This is the rear cover of a robot hand's palm. It hides the metal frame and anchors the front cover. It sees handling only, in a dry lab.

Measure x toward the thumb, y toward the back and z up from the wrist face, which must bear alone on the arm. The front cover meets it at y = 6, where the outline spans x = -32 to 31 at the wrist and -51 to 43.5 at z = 75. The frame's back lies at y = 17.5. M1.6 threads in front of the frame, which start at y = 14.5 and are reached through clearance holes in it, are at x/z 33/124.1, 12/128.1, -9/120.1 and -30/114.1. At 4.2 and 10.8 mm under each of them a 3 mm screw head stands 0.7 mm out of the frame's back.

Two M2 screws come from the palm side at 2/13.5 and -45/86; the front cover's inner seats there are at y = -17.5 and -10.5. The first passes a 7.2 mm hole in the frame.

Leave access to a 10 mm socket flange at -8/48, and for a 1.5 mm key at 25.5/122, 4.5/126, -16.5/118 and -37.5/112. We build 150 a year.

A curved cover at 150 a year doesn't pay for a mould. I sinter it in PA12, standing on its wrist end, and paint it. The wall is 1.6 mm.

Two 6.4 mm pillars run forward to the front cover's seats and hold heat-set M2 inserts, so the palm-side screws pull the covers together across the hand's depth. The lower pillar passes the frame's hole with 0.4 mm all round.

At the top, four 4.8 mm pads rest on the frame, 0.3 mm clear of the screw heads under them. Small screws go through pads and frame into the threads, with 1.3 mm of nylon under each head. That is enough for a cover that carries no joint's load. Over the head's recess at 12/128.1 the rim is drawn high enough to leave 1 mm of nylon; a rim 0.5 mm lower would leave only 0.5 mm, too thin to sinter soundly.

Between z = 36 and 84 a lip 1.2 mm thick reaches 2.5 mm into the front cover with 0.2 mm of play, and keeps the long side seams flush. The lower edge stops 0.6 mm above the wrist face. The port is 11 mm, the key holes 4 mm. A raised panel and six 1.6 mm holes finish the back.

The part in CadQuery (millimetres):

```python
"""Back shell."""

import math
import cadquery as cq

FINGER_PITCH = 21
INDEX_X = 25.5
KNUCKLE_Y = -1
KNUCKLE_Z = (136, 140, 132, 126)
SPREAD_DROP = 14  # spread axis under the base bend's axis
SPREAD_BACK = 10  # middle of the spread module behind the base bend's axis
WORM_OFFSET = 7.5
CASE_HALF = 5.5
SIDE_HOLES = (-2.1, 2.1)  # heights of M1.6 threads from a key hole's centre; the pads' screws use the upper one
SMALL_CLEAR = 1.8
COVER_GRIP = 2.3  # with 2 added, from the frame's front to the seat of a pad screw's head
EAR_SLOT_D = 3.5
SHELL_WALL = 1.6
SIDE_CROWN = 0.8
PALM_ROWS = ((0, -32.2, 30.8, -22, 20.8, 5, 3.5, 9, 7), (10, -32.8, 31.8, -22, 20.8, 5, 3.5, 9, 7), (20, -34.3, 34.6, -22, 21, 5, 3.5, 9, 7), (32, -38, 39, -23.2, 21.5, 4.6, 3.5, 10, 7),
             (45, -44.2, 42.6, -24, 22.2, 4.4, 3.5, 11, 7), (60, -48.8, 43.6, -24, 22.8, 4.8, 3.2, 12, 6.5), (75, -51, 43.6, -23.5, 22.8, 5, 3, 12, 6), (90, -51.6, 42.8, -22.3, 22.4, 4.2, 2.4, 12, 6),
             (105, -51.6, 41.6, -20.6, 21.8, 3.6, 1.6, 12, 5.5), (120, -51.2, 40.2, -19, 21.2, 3, 1, 12, 5), (134, -51, 39.4, -18, 20.8, 2.6, 0.8, 12, 5))
BACK_EDGE = (16, ((-60, 116), (-48, 118), (-30, 123), (-15, 128), (-3, 131), (7, 131.6), (22, 129), (38, 128), (50, 128)))  # y, and x, z along the rim; the point at x = 7 keeps 1 mm of nylon over the pad screw's head at x = 12
FRONT_EDGE = (-10, ((-60, 110), (-46, 110), (-33, 110.5), (-26, 115.5), (-19, 118.3), (-5, 120), (22, 122), (38, 122.5), (50, 122.5)))
SEAM_Y = 6
SEAM_LIP = (2.5, 1.2, 36, 84)  # depth, thickness, from z, to z
SHELL_PLAY = 0.2
SHELL_FOOT = 0.6  # the shells end so far over the wrist face, which alone bears on the arm
PANEL = (-40, 23, 59, 15, 1.2)  # raised panel on the back: x from and to, lower edge, corner radius, height
VENT_CENTRE = (-9, 74.5)
VENT_R = 15
VENT_D = 1.6
PORT = (-8, 48)
PORT_D = 11
RIM = (4.5, 48, 97.5, 20, 1.5)  # swelling round the thumb recess in the front cover: back y, bottom, top, corner radius, height
SHELL_SCREWS = ((2, 13.5, -19.5), (-45, 86, -12.5))  # into the back shell's pillars: x, z and y of the head's seat
SHELL_BOSS_D = 6.4
SHELL_GRIP = 2
INSERT = (2, 3, 3)  # thread, outside, length
KNUCKLE_HOLE_D = 4
KNUCKLE_BOSS_D = 4.8
FRAME_FRONT = KNUCKLE_Y + SPREAD_BACK + CASE_HALF
FRAME_BACK = FRAME_FRONT + 3
FINGER_X = tuple(INDEX_X - k * FINGER_PITCH for k in range(4))
SPREAD_AXES = tuple((x, z - SPREAD_DROP) for x, z in zip(FINGER_X, KNUCKLE_Z))
PAD_SCREWS = [(x + WORM_OFFSET, z + SIDE_HOLES[1]) for x, z in SPREAD_AXES]
FAR = 200


def across(y):
    """A workplane at y with x to the right and z up; it extrudes toward -y."""
    return cq.Workplane("XZ", origin=(0, y, 0))


def rods(d, points, y0, y1):
    """Rods along y at the given x, z."""
    return across(y0).pushPoints(points).circle(d / 2).extrude(y0 - y1)


def block(x0, x1, y0, y1, z0, z1):
    return cq.Workplane(origin=(x0, y0, z0)).box(x1 - x0, y1 - y0, z1 - z0, centered=False)


def even(rows, count):
    """Rows at even steps, on curves that pass through the given ones and never overshoot them."""
    steps = [math.hypot(b[0] - a[0], max(abs(v - u) for u, v in zip(a[1:4], b[1:4]))) for a, b in zip(rows, rows[1:])]
    rates = [[(v - u) / h for u, v in zip(a, b)] for a, b, h in zip(rows, rows[1:], steps)]
    slopes = [rates[0], *([2 * p * q / (p + q) if p * q > 0 else 0 for p, q in zip(a, b)] for a, b in zip(rates, rates[1:])), rates[-1]]
    out = []
    for i in range(count):
        s, k = i * sum(steps) / (count - 1), 0
        while k < len(steps) - 1 and s > steps[k]:
            s, k = s - steps[k], k + 1
        t, h = s / steps[k], steps[k]
        out.append([(1 + 2 * t) * (1 - t) ** 2 * a + t * (1 - t) ** 2 * h * p + t * t * (3 - 2 * t) * b + t * t * (t - 1) * h * q
                    for a, b, p, q in zip(rows[k], rows[k + 1], slopes[k], slopes[k + 1])])
    return out


def faired(rows, passes=2):
    """Each inner row drawn toward its neighbours, so that a loft through them has no ripple."""
    for _ in range(passes):
        rows = [rows[0], *([(a + 2 * b + c) / 4 for a, b, c in zip(*three)] for three in zip(rows, rows[1:], rows[2:])), rows[-1]]
    return rows


def palm_section(z, x0, x1, y0, y1, crown_front, crown_back, r_front, r_back, wall=0.0):
    """Four crowned sides with rounded corners; with wall, the room inside."""
    x0, x1, y0, y1 = x0 + wall, x1 - wall, y0 + wall, y1 - wall
    left, right, front, back = x0 + SIDE_CROWN, x1 - SIDE_CROWN, y0 + crown_front, y1 - crown_back
    x, y = (x0 + x1) / 2, (front + back) / 2
    ring = (
        cq.Workplane(origin=(0, 0, z))
        .moveTo(left, front)
        .threePointArc((x, y0), (right, front))
        .threePointArc((x1, y), (right, back))
        .threePointArc((x, y1), (left, back))
        .threePointArc((x0, y), (left, front))
        .close()
    )
    face = cq.Face.makeFromWires(ring.val())
    for radius, at in ((r_front, front), (r_back, back)):
        face = face.fillet2D(radius - wall, [v for v in face.Vertices() if abs(v.Center().y - at) < 1e-4])
    return face.outerWire()


def palm_body(wall=0.0, grow=(0, 0, 0, 0)):
    """The palm's outer body, or with wall the room in it; grow moves its four sides."""
    rows = [[r[0], *(v + g for v, g in zip(r[1:5], grow)), *r[5:]] for r in faired(even(PALM_ROWS, 20))]
    if wall:
        rows[0][0] -= 1
        rows[-1][0] += 1
    return cq.Workplane(obj=cq.Solid.makeLoft([palm_section(*r, wall) for r in rows]))


def rounded_wire(plane, u0, u1, v0, v1, radius):
    corners = [cq.Vector(u, v, 0) for u, v in ((u0, v0), (u1, v0), (u1, v1), (u0, v1))]
    face = cq.Face.makeFromWires(cq.Wire.makePolygon(corners, close=True))
    return face.fillet2D(radius, face.Vertices()).outerWire().moved(cq.Location(plane))


def above_rim():
    """All that lies over the palm's upper rim."""
    wires = []
    for y, (_, edge) in ((-40, FRONT_EDGE), (FRONT_EDGE[0], FRONT_EDGE), (BACK_EDGE[0], BACK_EDGE), (40, BACK_EDGE)):
        wires.append(across(y).spline(edge).lineTo(edge[-1][0], FAR).lineTo(edge[0][0], FAR).close().val())
    return cq.Workplane(obj=cq.Solid.makeLoft(wires, True))


def palm_skin():
    """The whole palm as one solid, with the panel on its back and the swelling round the thumb."""
    x0, x1, low, radius, high = PANEL
    panel = cq.Solid.makeLoft([rounded_wire(across(y).plane, x0 - g, x1 + g, low - g, FAR, radius + g) for y, g in ((17, 9), (26, -4.5))], True)
    back, bottom, top, corner, swell = RIM
    rim = cq.Solid.makeLoft([rounded_wire(cq.Plane.named("YZ", (x, 0, 0)), -60, back + g, bottom - g, top + g, corner + g) for x, g in ((36, 10), (47, -6.5))], True)
    return (
        palm_body()
        .union(palm_body(grow=(2, -2, 2, high)).intersect(cq.Workplane(obj=panel)))
        .union(palm_body(grow=(2, swell, 2.5, -3)).intersect(cq.Workplane(obj=rim)))
        .cut(above_rim())
        .cut(block(-FAR, FAR, -FAR, FAR, -1, SHELL_FOOT))
    )


depth, thick, low, high = SEAM_LIP
lip_room = palm_body(SHELL_WALL + SHELL_PLAY + thick)

# the lip's footing, pillars, and pads that rest on the frame
ribs = (
    block(-FAR, FAR, 0, SEAM_Y + depth, low, high)
    .cut(lip_room)
    .union(rods(SHELL_BOSS_D, [(x, z) for x, z, _ in SHELL_SCREWS], 0, 40))
    .union(rods(KNUCKLE_BOSS_D, PAD_SCREWS, FRAME_BACK, 40))
)

# what reaches into the palm shell
reach = block(-FAR, FAR, SEAM_Y - depth, SEAM_Y, low, high).cut(lip_room)
for x, z, y in SHELL_SCREWS:
    reach = reach.union(rods(SHELL_BOSS_D, [(x, z)], y + SHELL_GRIP, SEAM_Y))
reach = reach.intersect(palm_body(SHELL_WALL + SHELL_PLAY))

shell = (
    palm_skin()
    .cut(block(-FAR, FAR, -FAR, SEAM_Y, -1, FAR))
    .cut(palm_body(SHELL_WALL).cut(ribs))
    .union(reach)
)

vents = across(FRAME_BACK).center(*VENT_CENTRE).polarArray(VENT_R, 90, 360, 6).circle(VENT_D / 2).extrude(-20)
seat = FRAME_FRONT + COVER_GRIP + 2
shell = (
    shell.cut(rods(PORT_D, [PORT], FRAME_BACK, FRAME_BACK + 20))
    .cut(vents)
    .cut(rods(KNUCKLE_HOLE_D, SPREAD_AXES, FRAME_BACK, FRAME_BACK + 20))  # the spread shafts' screws can be reached through these
    .cut(rods(SMALL_CLEAR, PAD_SCREWS, FRAME_BACK, seat))
    .cut(rods(EAR_SLOT_D, PAD_SCREWS, seat, 40))
)
for x, z, y in SHELL_SCREWS:
    shell = shell.cut(rods(INSERT[1], [(x, z)], y + SHELL_GRIP, y + SHELL_GRIP + INSERT[2] + 1.5))

result = shell
```
